Forty times a year we need the tube of a double-acting cylinder that pulls a guillotine plate along its guides and pushes it back. Bore 35 mm, stroke 280 mm, up to 200 bar on either side.

At the closed end, the datum, a cap is welded on; its spigot enters the bore by 6 mm. The piston is 30 mm long and stops 0.15 mm from the spigot. At the open end a gland screws in with M40 × 1.5 over 14 mm and reaches 29 mm into the tube, where the piston stops against it. The piston has 6 mm steps at both ends, so oil can enter beside it. Elbows with 9.7 mm spigots are welded on, both on one side. The cylinder lies in a notch 74 mm wide, exposed to sawdust and water.

Adding spigot, play, piston, stroke and gland gives the length: 6 + 0.15 + 30 + 280 + 29 = 345.15 mm. The outside is 55 mm, which passes the 74 mm notch. Pressure alone does not need this 10 mm wall: at 200 bar the hoop stress at the bore is about 47 MPa. The M40 thread does, since it leaves 7.5 mm of metal, and so does the 4.5 mm weld bevel at the cap.

The material is S355 cylinder tube, bored and threaded on the lathe and honed after welding, because the welds for cap and elbows would pull a finished bore out of round.

The 10 mm ports lie 6 mm beyond the spigot and 6 mm short of the gland, beside the piston's steps at each end of the stroke. Below the thread, the bore opens by 0.8 mm all round and narrows over a 2 mm ramp, which eases the piston seal in. The seal then has to cross the port near the gland. Its free lip stands 0.5 mm proud of the bore and springs into the port, where a sharp edge could cut it. That edge is therefore rounded by 0.5 mm after honing, from the open end, 35 mm away. At the end of the stroke the seal stops 0.5 mm short of the rounding.

CAD program (CadQuery, mm):

```python
"""Slide barrel."""

import cadquery as cq

SMALL_PIN = 25
TILT_Z = 811
TINE_Z = TILT_Z - 375
FRAME_THROAT = TINE_Z - 50
JAW_Z = TILT_Z - 365
BAR_TOP = JAW_Z + 672
SLIDE_TRAVEL = 280
SLIDE_LOW = TINE_Z
SLIDE_PINS = ((SLIDE_LOW + FRAME_THROAT) / 2, BAR_TOP - 11)
CUT_SECONDS = 0.8
SMALL = dict(bore=50, tube=62, rod=25, pin=SMALL_PIN, eye=25, cap=6, spigot=10, piston=60, gland=32, flange=8,
             thread=(54, 1.5, 14), stud=(18, 1.5, 45), bevel=4.5, rod_bevel=5, wrench=6, lock=(4, 0.7, 6), lock_z=-39,
             rod_lead=(0.55, 1.5))  # a shallow ramp leaves the thin rod a shoulder for its piston
SLIM = dict(SMALL, bore=35, tube=55, cap=5, spigot=6, piston=30, gland=29, thread=(40, 1.5, 14), stud=(18, 1.5, 27), wrench=3, lock_z=-21)
PORT_D = 10
PORT_IN = 6
PORT_ROUND = 0.5  # in the bore, after honing
END_PLAY = 0.15


def cylinder(size, seconds, lengths, foot=None, head=None):
    """Sizes of a cylinder whose stroke runs between two pin distances in a time."""
    foot, head, piston = foot or size["eye"], head or size["eye"], size["piston"]
    shut, stroke = min(lengths), abs(lengths[1] - lengths[0])
    floor = foot + size["cap"] + size["spigot"]
    return dict(size, foot=foot, head=head, shut=shut, stroke=stroke, seconds=seconds,
                barrel=size["spigot"] + END_PLAY + piston + stroke + size["gland"], shank=shut - floor - END_PLAY - piston - head)


SLIDE_RAM = cylinder(SLIM, CUT_SECONDS, [SLIDE_PINS[1] - SLIDE_PINS[0] - s for s in (0, SLIDE_TRAVEL)])


def port_heights(ram):
    return ram["spigot"] + PORT_IN, ram["barrel"] - ram["gland"] - PORT_IN


ram = SLIDE_RAM

d, pitch, length = ram["thread"]
top, relief, outside = ram["barrel"], ram["barrel"] - length - 2 * pitch, ram["tube"] / 2

# Half a turn keeps the seam of the round faces away from the ports
barrel = (
    cq.Workplane("XZ")
    .polyline([(ram["bore"] / 2, 0), (outside - ram["bevel"], 0), (outside, ram["bevel"]), (outside, top),
               (d / 2, top), (d / 2, relief), (ram["bore"] / 2 + 0.8, relief),
               (ram["bore"] / 2, relief - 2)])
    .close()
    .revolve(360, (0, 0, 0), (0, 1, 0))
    .rotate((0, 0, 0), (0, 0, 1), 180)
)
ports = (
    cq.Workplane("YZ")
    .pushPoints([(0, z) for z in port_heights(ram)])
    .circle(PORT_D / 2)
    .extrude(ram["tube"])
)

# The piston seal crosses the port near the gland on assembly
result = (
    barrel.cut(ports)
    .edges(cq.selectors.NearestToPointSelector((ram["bore"] / 2, 0, port_heights(ram)[1])))
    .fillet(PORT_ROUND)
)
```
